Inside a robot joint, this part holds the motor shaft's rear bearing and carries the circuit board. Heights run forward from the board's front face; connectors at 90°.

- Housing: 68.3 mm H7 bore; four seats facing rearward at 3.0, in pockets 5 mm wide, M2x6 screws at radius 36.2, at 35, 145, 210 and 330°.
- Board: 1.6 mm thick, M2x6 screws at radius 30.1, same angles.
- Bearing: 16 x 5 mm, rear face at 6.9, on a wave washer 0.9 high pressing with up to 22 N; up to 2,000 rpm.
- A 7.8 mm magnet holder on the shaft passes through to face the board.
- Windings begin at 7.6. The rotor turns from 10.1 on, with a 37 mm hollow round the bearing.
- Five motor leads, their 15 mm plug already on, pass at 310° in a grommet for a 10 mm slot in a 2 mm panel.

Make 2,000 a year.

The bearing must run true to the housing's bore, so spigot and bearing seat are turned, from a 6061-T6 slug; lugs, holes and slot are milled.

A 2 mm plate spans the bore from 4.6 to 6.6 mm, which leaves 1 mm to the windings. A 20 mm boss carries the bearing and reaches into the rotor's hollow, so the bearing takes no length of its own. Its floor at 6 mm backs the wave washer, and a 12 mm hole lets the magnet holder through.

Each of four lugs does two jobs: its outer end is an ear screwed to the housing, its inner end a threaded post for the board. Their uneven angles let the carrier go in one way only.

The slot for the leads is open to the rim, because leads with their plug already on can't be threaded through a closed hole. Six 13 mm openings pierce the plate between boss and rim.

The part in OpenSCAD (millimetres):

```openscad
// Bearing carrier.

$fn = 192;

EDGE = 0.3;  // broken edges and small lead-ins
LEAD_IN = 0.5;
PILOT_PLAY = 0.01;  // off the diameter of each spigot that centres a bearing or gear: the middle of h6
INNER_SCREW_D = 2;
INNER_SCREW_CLEARANCE_D = 2.4;
COVER_H = 7.5;
CARRIER_SEAT_D = 68.3;
POCKET_DEPTH = 4.4;
REAR_BEARING_D = 16;
EAR_ANGLES = [35, 145, 210, 330];  // uneven, so that it fits one way only
EAR_R = 36.2;
POST_R = 30.1;
LUG_W = 4.6;
EAR_T = 2;
POST_STEP_D = 66;
PLATE_REAR = 4.6;
PLATE_T = 2;
CARRIER_FLOOR = 6;
CARRIER_BOSS_D = 20;
CARRIER_H = 11.6;
CARRIER_HOLE_D = 12;
CARRIER_VENTS = 6;
CARRIER_VENT_D = 13;
CARRIER_VENT_PCD = 37;
LEAD_ANGLE = 310;  // the motor's leads come through well to one side of their socket, which gives them a service loop
LEAD_SLOT_W = 10;  // open to the rim, so that the leads are laid in from the side
LEAD_SLOT_AT = 26.5;
LEAD_SLOT_R = 2.5;
BOARD_T = 1.6;
BOARD_PROUD = 0.2;
Z_BOARD = COVER_H - BOARD_PROUD;
Z_CARRIER = Z_BOARD + BOARD_T;
EAR_SEAT = COVER_H + POCKET_DEPTH - Z_CARRIER;

spigot = CARRIER_SEAT_D - PILOT_PLAY;
front = PLATE_REAR + PLATE_T;
lug_end = 2 * EAR_R + LUG_W;
eps = 0.01;

function polar(radius, angle) = [radius * cos(angle), radius * sin(angle)];

function circle_of(pcd, count, start = 0) =
    [for (k = [0 : count - 1]) polar(pcd / 2, start + 360 * k / count)];

EAR_HOLES = [for (a = EAR_ANGLES) polar(EAR_R, a)];
POST_HOLES = [for (a = EAR_ANGLES) polar(POST_R, a)];

// Point at a distance from one point towards another.
function towards(at, other, distance) = at + (other - at) * distance / norm(other - at);

// Points [radius, height] through corners [diameter, height] or [diameter, height, chamfer].
function chamfered(corners) =
    let (n = len(corners), points = [for (c = corners) [c[0] / 2, c[1]]])
    [for (k = [0 : n - 1])
        each len(corners[k]) > 2
            ? [for (j = [k + n - 1, k + 1]) towards(points[k], points[j % n], corners[k][2])]
            : [points[k]]];

module turned(corners) {
    rotate_extrude() polygon(chamfered(corners));
}

module lead_slot() {
    rotate(LEAD_ANGLE)
        translate([LEAD_SLOT_AT + LEAD_SLOT_W, 0])
            offset(r = LEAD_SLOT_R)
                square([2 * (LEAD_SLOT_W - LEAD_SLOT_R), LEAD_SLOT_W - 2 * LEAD_SLOT_R], center = true);
}

// four lugs, each a post for the board and an ear for the housing
module lugs() {
    intersection() {
        turned([[0, 0], [POST_STEP_D, 0], [POST_STEP_D, EAR_SEAT - EAR_T],
                [lug_end + 1, EAR_SEAT - EAR_T], [lug_end + 1, EAR_SEAT],
                [spigot, EAR_SEAT], [spigot, PLATE_REAR + eps], [0, PLATE_REAR + eps]]);
        translate([0, 0, -eps])
            linear_extrude(CARRIER_H)
                for (angle = EAR_ANGLES)
                    hull()
                        for (r = [POST_R, EAR_R])
                            translate(polar(r, angle)) circle(d = LUG_W);
    }
}

module plate() {
    turned([[CARRIER_HOLE_D, PLATE_REAR], [spigot, PLATE_REAR], [spigot, front, EDGE],
            [CARRIER_BOSS_D, front], [CARRIER_BOSS_D, CARRIER_H, EDGE],
            [REAR_BEARING_D, CARRIER_H, LEAD_IN], [REAR_BEARING_D, CARRIER_FLOOR],
            [CARRIER_HOLE_D, CARRIER_FLOOR]]);
}

module holes(places, d) {
    for (p = places) translate(p) circle(d = d);
}

difference() {
    union() {
        lugs();
        plate();
    }
    translate([0, 0, -eps])
        linear_extrude(CARRIER_H + 2 * eps) {
            holes(circle_of(CARRIER_VENT_PCD, CARRIER_VENTS), CARRIER_VENT_D);
            lead_slot();
            holes(EAR_HOLES, INNER_SCREW_CLEARANCE_D);
            holes(POST_HOLES, INNER_SCREW_D);
        }
}
```
